Each propeller of a small toy quadcopter turns inside a guard ring, whose upper half must hold a light strip and glow. It sits on a flat seat of radius 19.75 to 23.75; take the seat's top as z 0, the shaft as centre and 0° toward the body (mm). Blades of radius 18.2 sweep past 2 to 4 above the seat. Screws of 1.2 × 4 come from below at radius 22.4, at ±45° and ±120°, with their heads 0.9 to 1.2 under the seat's top. An arm 2.9 wide at 0° and struts 2 wide at ±120° stand 1.35 above the seat at its inner edge. The strip is 3 wide and 0.2 thick, with lamps 0.65 high facing outward; its three 0.55 wires leave at +15° on two corners of the craft and at −15° on the others. The ring may land first when the 53 g craft falls 0.8 m. A year's need is 800,000.

The wall has to pass light and take blows. Frosted PP does both, and at 0.7 thick it keeps four rings light. The section is an upturned channel 4.1 high, which covers the height of the blade tips, with its top edges rounded by 1.1.

Four bosses, 2.55 across, take 2.8 to 3.1 of each screw, point included. They also work as posts for the strip, which springs outward against them and against four thin ribs between. Two end stops at ±9° keep it from creeping round, so it needs no glue. The lamps sit about 1.3 behind the outer wall, which spreads their light.

The inner wall is notched over the arm and the struts. Wire notches of 3.6 × 1.5 are cut at both +15° and −15°, so one mould serves all four corners. Groove, bosses and notches all open downward and come off a plain core without slides.

The model, in build123d:

```python
"""Ring cover. The seat's top, z 0 in the brief, lies at z 20.9 here."""

import functools
import math
from build123d import *

RING_OUT, RING_IN = 23.75, 19.75
DRAFT = 1  # degrees, on most moulded walls
SLOPE = math.tan(math.radians(DRAFT))
PLAY = 0.1
SCREW_LENGTH = 4
RING_PILOT = 0.95
RING_BOSS = 2.55
DECK_Z, DECK = 20, 0.8
DECK_TOP = DECK_Z + DECK
SEAT_TOP = DECK_TOP + PLAY  # the seam between ring seat and cover
RING_SCREW_R = 22.4
RING_SCREW_ANGLES = (45, 120, -120, -45)
SPOKE_END = 20.3
ARM_ROWS = ((4.2, 12.2, 13, 18.4, 2.9), (11, 14.9, 16.1, 20.35, 2.9), (15, 16.1, 18.3, 21.25, 2.9), (SPOKE_END, 17.3, 20.3, 22.25, 2.9))
STRUT_ROWS = ((4.2, 11.2, 13, 16, 1.7), (7.5, 12.9, 13.7, 17.6, 1.7), (11, 15.5, 16.1, 19.1, 1.7), (15, 17.7, 18.3, 20.5, 1.8), (SPOKE_END, 19.1, 20.3, 22.25, 2))
STRUT_ANGLES = (120, -120)
RING_TOP, COVER_WALL, COVER_ROUND = 25, 0.7, 1.1
STRIP_GAP = 9
STRIP_R, STRIP_RIBS, STRIP_RIB = RING_SCREW_R - RING_BOSS / 2, (78, 146, -146, -78), 0.7  # the strip springs out against the bosses and these ribs
STRIP_LEAD_ANGLE, STRIP_NOTCH = 15, (3.6, 1.5)


def polar(r, angle):
    return r * math.cos(math.radians(angle)), r * math.sin(math.radians(angle))


UP = (Align.CENTER, Align.CENTER, Align.MIN)


def turned(*profile):
    """A solid of revolution about z from (radius, z) corners; a third number rounds that corner."""
    with BuildPart() as part:
        with BuildSketch(Plane.XZ) as section:
            Polygon(*[p[:2] for p in profile], align=None)
            for r, z, radius in (p for p in profile if len(p) == 3):
                fillet(section.vertices().sort_by_distance((r, z, 0))[0], radius)
        revolve(axis=Axis.Z)
    return part.part


def boss(d, z0, z1):
    """A round post that is d across at z0 and narrows toward z1."""
    return turned((0, z0), (d / 2, z0), (d / 2 - SLOPE * abs(z1 - z0), z1), (0, z1))


def pilot(d, z0, z1):
    """A hole for a tapping screw, with a lead-in at its mouth z0."""
    return turned((0, z0), (d / 2 + 0.15, z0), (d / 2, z0 + math.copysign(0.25, z1 - z0)), (d / 2, z1), (0, z1))


def tapered(length, width, z0, z1, radius=0):
    """A block of that plan at z0, drafted toward z1."""
    with BuildPart() as part:
        with BuildSketch(Plane((0, 0, z0), x_dir=(1, 0, 0), z_dir=(0, 0, z1 - z0))):
            RectangleRounded(length, width, radius) if radius else Rectangle(length, width)
        extrude(amount=abs(z1 - z0), taper=DRAFT)
    return part.part


def ring_section(inset):
    """The cover's outside, or with an inset the groove within it."""
    lean, top, radius = SLOPE * (RING_TOP - inset - SEAT_TOP), RING_TOP - inset, max(COVER_ROUND - inset, 0.3)
    return turned((RING_IN + inset, SEAT_TOP), (RING_OUT - inset, SEAT_TOP), (RING_OUT - inset - lean, top, radius), (RING_IN + inset + lean, top, radius))


def cover_notches():
    """Where the inner wall sits over the arm and the struts, and where the strip's leads pass the outer wall."""
    with BuildPart() as notches:
        for angle, rows in ((0, ARM_ROWS), *((angle, STRUT_ROWS) for angle in STRUT_ANGLES)):
            top, width = rows[-1][3] + PLAY, rows[-1][4] + 2 * PLAY
            with BuildSketch(Plane.YZ.rotated((0, 0, angle)).offset(RING_IN - 0.5)):
                with Locations((0, top - 2.5)):
                    RectangleRounded(width, 5, 0.4 * width)
            extrude(amount=COVER_WALL + 0.7)
        with Locations([Rot(0, 0, side * STRIP_LEAD_ANGLE) * Pos(RING_OUT, 0, SEAT_TOP) for side in (-1, 1)]):
            Box(3, *STRIP_NOTCH, align=UP)
    return notches.part


@functools.cache
def make_ring_cover():
    bosses = [polar(RING_SCREW_R, angle) for angle in RING_SCREW_ANGLES]
    with BuildPart() as groove:
        add(ring_section(COVER_WALL))
        with Locations(bosses):
            add(boss(RING_BOSS, RING_TOP, SEAT_TOP), mode=Mode.SUBTRACT)
        with Locations([Rot(0, 0, angle) * Pos(STRIP_R + 1.5, 0) for angle in STRIP_RIBS]):
            add(tapered(3, STRIP_RIB + 0.1, RING_TOP, SEAT_TOP), mode=Mode.SUBTRACT)
        with Locations([Rot(0, 0, side * STRIP_GAP) * Pos(STRIP_R, -side * (STRIP_RIB / 2 + PLAY)) for side in (-1, 1)]):
            add(tapered(5, STRIP_RIB + 0.1, RING_TOP, SEAT_TOP), mode=Mode.SUBTRACT)
    with BuildPart() as cover:
        add(ring_section(0))
        add(groove.part, mode=Mode.SUBTRACT)
        with Locations(bosses):
            add(pilot(RING_PILOT, SEAT_TOP, DECK_Z + SCREW_LENGTH + 0.5), mode=Mode.SUBTRACT)
        add(cover_notches(), mode=Mode.SUBTRACT)
    return cover.part


result = make_ring_cover()
```
